- Two of these clamp a removable turntable to its hub; 800 a year.
- Users undo them to clean the table, often in gloves, and tighten them to only about 0.2 N m.
- Datum: the table's upper face, on the screw's axis.
- Table: 10 mm thick, with a 5.5 mm clearance hole.
- Hub below it: 8 mm thick, threaded M5 right through. It is 84 mm across, and the screws stand opposite each other, 32.5 mm from its centre.
- Worst load: a hand pressing 50 N on the table's edge, 263 mm from the centre, which tries to tip the table over the hub's edge.
- Wiped with ethanol and splashed with salt solutions.

The screw has to clamp well with finger torque and survive wet cleaning. I turn it from 303 stainless, which cuts freely, and passivate it.

The head is 16 mm across and 9 mm high, enough to grip in a glove. With friction of 0.15 under the head and in the thread, 0.2 N m gives about 0.2 / 0.00135 = 150 N. Two screws then resist tipping with 2 x 150 x 0.042 = 12.6 N m, against 50 x 0.221 = 11 N m from the hand.

A slot 2 mm wide and 2.5 mm deep across the head takes a screwdriver or coin if the screw has stuck.

The shank is 17 mm long. It passes the table and engages 7 mm of the hub, almost nine turns, without coming out below. Under the head it is relieved to 3.8 mm for 2 mm, so the thread can run out and the head still sits flat.

The model, in FreeCAD:

```python
"""Thumb screw."""

import FreeCAD as App
import Part
from FreeCAD import Vector


def turned(*profile):
    """A round piece from its profile of (radius, z)."""
    points = [Vector(r, 0, z) for r, z in profile]
    face = Part.Face(Part.makePolygon(points + points[:1]))
    piece = face.revolve(Vector(0, 0, 0), Vector(0, 0, 1), 360)
    return Part.makeSolid(piece.Shells[0])


THUMB_SCREW = [(2, -17), (2.5, -16.5), (2.5, -2), (1.9, -2), (1.9, 0), (8, 0), (8, 8.5), (7.5, 9)]

top = THUMB_SCREW[-1][1]
p = turned((0, THUMB_SCREW[0][1]), *THUMB_SCREW, (0, top))
slot = Part.makeBox(20, 2, 2.5, Vector(-10, -1, top - 2.5))

result = p.cut(slot)
Part.show(result)
```
